Design the mount between a bought castor and the 3 mm steel floor of a liquid-tight sump. The castor's bolts must not pierce that floor.

Datum: centre of the castor's top plate. The plate is 135 x 110 mm and 3 mm thick, with four 11 mm holes for M10 bolts on 105 x 80 mm. The bolts go in from below, with 2 mm washers. Above, the flat of the floor ends 55 mm from the datum on the outboard side, where the side wall's bend begins. The end wall's outer face is 75 mm away lengthwise.

One castor can bring 2.8 kN upward, plus knocks from floor joints. Bring that load as close to the walls as you can, since the floor is thin. Indoor use, wet floors. There are four on each trolley, so 4,000 a year.

Threads in a thick plate keep the bolts out of the sump. The pad is S235 plate, 12.7 mm thick, with four M10 holes on the castor's pattern. A stock M10 x 16 bolt, less 3 mm of plate and 2 mm of washer, enters by 11 mm. That is a little over one diameter of thread, and the tip stops 1.7 mm short of the floor.

The outline copies the castor plate, 135 x 110 mm. Its outboard edge therefore comes right where the side wall's bend begins, and its end edge lies 7.5 mm from the end wall's outer face. The load reaches the walls with little bending of the floor.

Blanks are laser cut with 8 mm corner radii, then drilled and tapped in a jig. A small countersink on the lower face leads the bolts in. The pad is welded all round, which seals the lap, and the threads are plugged for powder coating.

The part in CadQuery (millimetres):

```python
"""Castor pad."""

import cadquery as cq

PLATE = (135, 110)
PLATE_HOLES = (105, 80)
PLATE_R = 8
PAD_THICK = 12.7  # half-inch plate under each corner; its outer welds lie at the foot of the walls, which take the castor's load
M10 = 10
M10_CLEAR = 11

pad = (
    cq.Workplane("XY")
    .rect(*PLATE)
    .extrude(PAD_THICK)
    .edges("|Z")
    .fillet(PLATE_R)
    # Tapped M10 for the 105 x 80 castor pattern, so that no bolt pierces the sump
    .faces("<Z")
    .workplane(origin=(0, 0, 0))
    .rarray(*PLATE_HOLES, 2, 2)
    .cskHole(M10, M10_CLEAR, 90)
)

result = pad
```
